Rain must stay out of a machine's electrical cabinet where a window panel is screwed over an opening 578 mm wide and 341 mm high, with 10 mm corner radii. Flanged bosses hold the panel 3.5 mm off the cabinet's skin; the nearest are 14 mm across, with centres 18 mm outside the opening's edge. The window pane is fixed behind the panel and reaches to 3 mm inside that edge. This seal fills the gap all round, stays on the panel when it is taken off, and sees sun, dust and vibration. Production is 25 a year.

The bosses fix the gap, so the seal's free thickness sets its squeeze. The foam is closed-cell EPDM, which soaks up no water and stands the sun. From 5 mm thick it is pressed to 3.5 mm, which is 30%: enough to follow small waves in the sheet, and the screws can't crush it further.

The ring follows the opening's edge and is 10 mm wide. The nearest boss flange begins 11 mm from that edge, so 1 mm remains. A wider strip would climb onto the flanges and hold the panel off. The pane stays 3 mm inside the ring.

I cut it in one piece from sheet foam by laser. There are no joints at the corners to leak, and 25 a year don't pay for a cutting die. Its outer corners have a 20 mm radius, which keeps the width constant round the bend. It is glued to the panel.

CAD program (CadQuery, mm):

```python
"""Window gasket, drawn at its free thickness and in the machine's coordinates: x points out of the cabinet, z points up, and the glued face lies at x = 558.5."""

import cadquery as cq

CABINET_X = (390, 555)
PANEL_BOSS, GASKET_W, GASKET_TS, PANE_LAP = (14, 3.5, 10), 10, (5, 8), 15  # the bosses stop this foam, the first of the two thicknesses, at 30% squeeze
WINDOW = (-530, 12, 990, 1295)


def panel(x0, x1, y0, y1, r):
    return (
        cq.Workplane("YZ", origin=(x, 0, 0))
        .center((x0 + x1) / 2, (y0 + y1) / 2)
        .rect(x1 - x0, y1 - y0)
        .extrude(-thick)
        .edges("|X")
        .fillet(r)
    )


PANEL_IN = CABINET_X[1] + PANEL_BOSS[1]


def grown(box, by):
    return box[0] - by, box[1] + by, box[2] - by, box[3] + by


PANE_HOLE = grown(WINDOW, PANE_LAP + 3)
opening = PANE_HOLE
x = PANEL_IN
thick = GASKET_TS[0]

result = panel(*grown(opening, GASKET_W), 10 + GASKET_W).cut(panel(*opening, 10))
```
